The deck closes the top of a drone's electronics bay and carries its 1.6 kg battery. x is across, y aft from the centre beam's middle.

Below it:
- beam with M3 threads at (±22, ±8);
- M3 spacers at x = ±29.5, y = −120, −82 and 91.

On top:
- two battery guides, 25.5 to 38.6 mm from the middle, y = −94 to 103, screwed into the four rear spacers;
- a nose bracket, its foot from y = −138 to −102, screwed into the front spacers and at (±29.5, −110), where nothing lies beneath. Its 49 × 18 mm cable opening is centred at y = −119.

The battery's sprung catch, 14 × 3.4 mm, drops in with its rear face at y = 100.65 and pushes aft with 20 N.

Side walls stand at ±39.3 mm and the tail door at y = 105.3. Keep it light. The shop doesn't cut carbon laminate. 400 a year.

A flat plate with many holes suits the laser: 1.5 mm 6061 sheet, no bends. Carbon would be about 18 g lighter, but the shop can't cut it.

The outline is 77.2 mm wide, which supports the guides to their outer edges and leaves 0.7 mm to each wall.

Three large openings take out about 25 g and lighten the plate over the boards. They are 48 mm wide, so their edges stay inside the guides' inner edges at 51 mm. The cable opening repeats the bracket's, so one edging can line both.

Screws into beam and spacers get 3.2 mm holes. At (±29.5, −110) the holes are 4.2 mm, the seat of an M3 clinch nut pressed in from below.

The catch's slot is 15.5 × 4.4 mm: 0.75 mm free at each side, with its aft edge exactly at y = 100.65. There, 20 N on 14 × 1.5 mm of edge is about 1 MPa.

CAD program (OpenSCAD, mm):

```openscad
// Deck.

$fn = 96;

CLEAR = 3.2;  // M3 clearance holes
CLINCH_D = 4.2;  // seat of an M3 clinch nut or standoff
PLATE_T = 1.5;
SPACER_X = 29.5;
SPACER_YS = [-120, -82, 91];
BEAM_TOP_HOLES = [22, 8];
PILOT_Y = 36;
RADIO_Y = 77;
BRACKET_FRONT = -138;
BRACKET_HEEL = -110;  // a second pair of screws holds the foot down, close to the upright that stops the battery
WIRE_WINDOW = [-119, 49, 18, 4];  // y, width, length, corner radius
BATTERY_BACK = 104.7;
BOLT_Y = 98.95;
BOLT_T = 3.4;
BOLT_TIP_W = 14;
GUIDE_OUT = 38.6;
SIDES = [1, -1];

eps = 0.01;

function pair(x, y = 0) = [[x, y], [-x, y]];

function four(x, y, about = 0) = [for (b = SIDES, a = SIDES) [a * x, about + b * y]];

SPACERS = [for (y = SPACER_YS, side = SIDES) [side * SPACER_X, y]];
HEEL_SCREWS = pair(SPACER_X, BRACKET_HEEL);

module rounded_rectangle(width, length, radius) {
    offset(r = radius)
        square([width - 2 * radius, length - 2 * radius], center = true);
}

// A plate outline that is symmetric about the y axis, with its own corner radius at each end.
module outline(x, front, front_r, back, back_r) {
    hull()
        for (side = SIDES) {
            translate([side * (x - front_r), front + front_r])
                circle(r = front_r);
            translate([side * (x - back_r), back - back_r])
                circle(r = back_r);
        }
}

module holes(points, d) {
    for (p = points)
        translate(p)
            circle(d = d);
}

module openings() {
    holes(concat(SPACERS, four(BEAM_TOP_HOLES[0], BEAM_TOP_HOLES[1])), CLEAR);
    holes(HEEL_SCREWS, CLINCH_D);
    translate([0, WIRE_WINDOW[0]])
        rounded_rectangle(WIRE_WINDOW[1], WIRE_WINDOW[2], WIRE_WINDOW[3]);
    translate([0, BOLT_Y - 0.5])
        rounded_rectangle(BOLT_TIP_W + 1.5, BOLT_T + 1, 0.4);  // the battery's catch bears on its aft edge
    translate([0, -50])
        rounded_rectangle(48, 64, 8);
    for (y = [PILOT_Y, RADIO_Y])
        translate([0, y])
            rounded_rectangle(48, 34, 8);
}

module deck() {
    difference() {
        linear_extrude(height = PLATE_T)
            outline(GUIDE_OUT, BRACKET_FRONT + 4, 6, BATTERY_BACK - 0.3, 2);
        translate([0, 0, -eps])
            linear_extrude(height = PLATE_T + 2 * eps)
                openings();
    }
}

deck();
```
